A sampling needle dispenses from 2 to 3 mm above the liquid, so a dose must leave as a jet and not hang as a drop. We need the end piece that makes the jet.

- Needle: stainless 316 tube, 1.6 outside, 1.3 bore, cut square. The end piece is brazed to it.
- It reaches 5 mm beyond the tube's end.
- Flow: 139 µl/s. Jet speed at least 0.9 m/s.
- It may strike a tube's bottom with 6.2 N along its axis.
- Nothing may stand out beyond the tube's 1.6 mm, as the brazed needle is pushed, tip first, through a heater and a nose of 1.65 mm bore.
- Blood, saline and reagents pass through and around it.
- Quantity: 400 a year.

Straight from the 1.3 mm tube, 139 µl/s would leave at only 0.1 m/s and drip. A 0.4 mm bore has an area of 0.126 mm² and gives 1.1 m/s.

A hole that fine is hard to drill deep, so it runs only about 3 mm from the end. A 0.6 mm hole meets it from the other side.

The outside narrows from 1.6 to 1.0 mm, which leaves little surface for liquid to cling to. The end still has a 0.3 mm wall, and a 6.2 N collision stresses it to about 9 MPa.

A spigot 1.26 across and 2.5 long enters the needle with 0.02 mm all round for the braze. It is turned from the same stainless 316 as the tube, so both can be passivated together once they are brazed. The bath must be citric acid, as nitric acid eats a silver braze.

The model, in CadQuery:

```python
"""Needle tip. z = 0 is the end that the jet leaves; the tube's end lies at z = 5."""

from math import radians, tan
import cadquery as cq

NEEDLE_D = 1.6
NEEDLE_BORE = 1.3
TIP_L, TIP_D, TIP_BORE, TIP_LAND, TIP_ENTRY, TIP_SPIGOT = 5, 1, 0.4, 3, 0.6, 2.5  # 139 microlitres a second leave as a jet of 1.1 m/s

bore, entry, spigot, top = TIP_BORE / 2, TIP_ENTRY / 2, NEEDLE_BORE / 2 - 0.02, TIP_L + TIP_SPIGOT
tip = (
    cq.Workplane("XZ")
    .polyline([
        (bore, 0), (TIP_D / 2, 0), (NEEDLE_D / 2, TIP_L - 1), (NEEDLE_D / 2, TIP_L), (spigot, TIP_L), (spigot, top),
        (entry, top), (entry, TIP_LAND), (bore, TIP_LAND - (entry - bore) / tan(radians(59))),
    ])
    .close()
    .revolve(360, (0, 0, 0), (0, 1, 0))
)

result = tip
```
